This is the visible base of a lit desk globe. Heights are from the floor, radii from the vertical centre line.

- The stand's neck, 23 mm wide, bolts down on top at height 58.5 mm by a central 10 mm stud. Two pegs, 3 mm at x = +9.2 and 3.5 mm at x = -9.2, must key it one way round. A steel strap is clamped underneath.
- A plastic foot cover bears under the shell on a 20 degree cone, from height 16.4 at radius 71 to 12.0 at radius 83. Its lip, 172 mm across with its top at 9.5 mm, must shield the shell's edge from fingers.
- A power jack (8 mm barrel) and a toggle (6 mm bush) go 15 degrees either side of straight back. They need 13 and 15 mm of depth behind the panel.
- It carries 110 N down from the neck.
- It may weigh 220 g. Weight this low helps the globe to stand on a slope.
- 50,000 a year, with a decorative finish.

The shell has to be stiff, handsome and fairly heavy, but under 220 g. Deep-drawing steel of 0.8 mm gives about 170 g; cast zinc with a 2 mm wall would give about 360 g. At this volume, drawing in stages pays for its tools.

A flat 30 mm across seats the 23 mm neck. From there the wall flares through radii of 30 and 75 mm into the 20 degree cone that the cover needs. The 3 mm radius at the top is the hardest place to form.

The rim turns down at a 2.4 mm radius and ends at height 9.8, which is 0.3 mm above the cover's lip, so the cut edge is shielded from below.

All holes are pierced after drawing, so that they stay round: 10.5 mm for the stud, 3.2 and 3.7 mm for the pegs, 8.2 mm for the jack and 6.2 mm for the toggle. The shell is then brushed, plated and lacquered.

CAD program (OpenSCAD, mm):

```openscad
// Base shell.

$fn = 96;

wall = 2;
pegs = [[9.2, 3], [-9.2, 3.5]];
peg_gap = 0.2;
base_d = 172;
base_top = 58.5;
base_flat_d = 30;
rim_r = 2.4;  // the rim is turned down instead of rolled, and the cover guards its edge
rim_z = 9.8;
base_arcs = [[3, -76], [30, 28], [75, 28]];  // radius and turn of each arc, from the top down
base_slope = -heading_at(len(base_arcs));
sheet_t = 0.8;
stud_hole_d = 10.5;
panel_along = 62;  // at the back
jack_angle = 105;
switch_angle = 75;
jack_d = 8;
switch_d = 6;

arc_steps = 10;
base_fn = 180;
eps = 0.01;

// The heading, the place and the way along the outside at the start of arc i.
function heading_at(i) = i == 0 ? 0 : heading_at(i - 1) + base_arcs[i - 1][1];

function arc_start(i, inset = 0) =
    i == 0
        ? [base_flat_d / 2, base_top - inset]
        : arc_start(i - 1, inset)
            + arc_step(base_arcs[i - 1][0], heading_at(i - 1), base_arcs[i - 1][1], inset);

function along_at(i) =
    i == 0
        ? base_flat_d / 2
        : along_at(i - 1) + base_arcs[i - 1][0] * abs(base_arcs[i - 1][1]) * PI / 180;

// The way from the start to the end of an arc, drawn inset from the outside.
function arc_step(radius, heading, turn, inset = 0) =
    let (r = sign(turn) * radius + inset, end = heading + turn)
    r * [sin(end) - sin(heading), cos(heading) - cos(end)];

// The points of an arc after its start.
function arc_points(start, radius, heading, turn, inset) =
    [for (k = [1 : arc_steps]) start + arc_step(radius, heading, turn * k / arc_steps, inset)];

// The outside of the base shell, from the axis to the edge of the rim, or a line inset from it.
function base_line(inset = 0) =
    let (
        slope_start = arc_start(len(base_arcs), inset),
        rim_step = arc_step(rim_r, -base_slope, base_slope - 90, inset),
        run = base_d / 2 - inset - rim_step[0] - slope_start[0],
        rim_start = slope_start + run * [1, -tan(base_slope)]
    )
    concat(
        [[0, base_top - inset], arc_start(0, inset)],
        [
            for (i = [0 : len(base_arcs) - 1])
                each arc_points(arc_start(i, inset), base_arcs[i][0], heading_at(i), base_arcs[i][1], inset)
        ],
        [rim_start],
        arc_points(rim_start, rim_r, -base_slope, base_slope - 90, inset),
        [[base_d / 2 - inset, rim_z]]
    );

module base_body() {
    inside = base_line(sheet_t);
    rotate_extrude($fn = base_fn)
        polygon(concat(base_line(), [for (i = [len(inside) - 1 : -1 : 0]) inside[i]]));
}

// The seat of the jack or the switch, square to the shell, on the last arc.
module on_panel(angle) {
    i = len(base_arcs) - 1;
    radius = base_arcs[i][0];
    turn = (panel_along - along_at(i)) / radius * 180 / PI;
    at = arc_start(i) + arc_step(radius, heading_at(i), turn);
    rotate([0, 0, angle])
        translate([at[0], 0, at[1]])
            rotate([0, -heading_at(i) - turn, 0])
                children();
}

module top_hole(x, d) {
    translate([x, 0, base_top - wall])
        cylinder(d = d, h = wall + eps);
}

difference() {
    base_body();
    top_hole(0, stud_hole_d);
    for (peg = pegs)
        top_hole(peg[0], peg[1] + peg_gap);
    for (hole = [[jack_angle, jack_d], [switch_angle, switch_d]])
        on_panel(hole[0])
            cylinder(r = hole[1] / 2 + 0.1, h = 2 * wall, center = true);
}
```
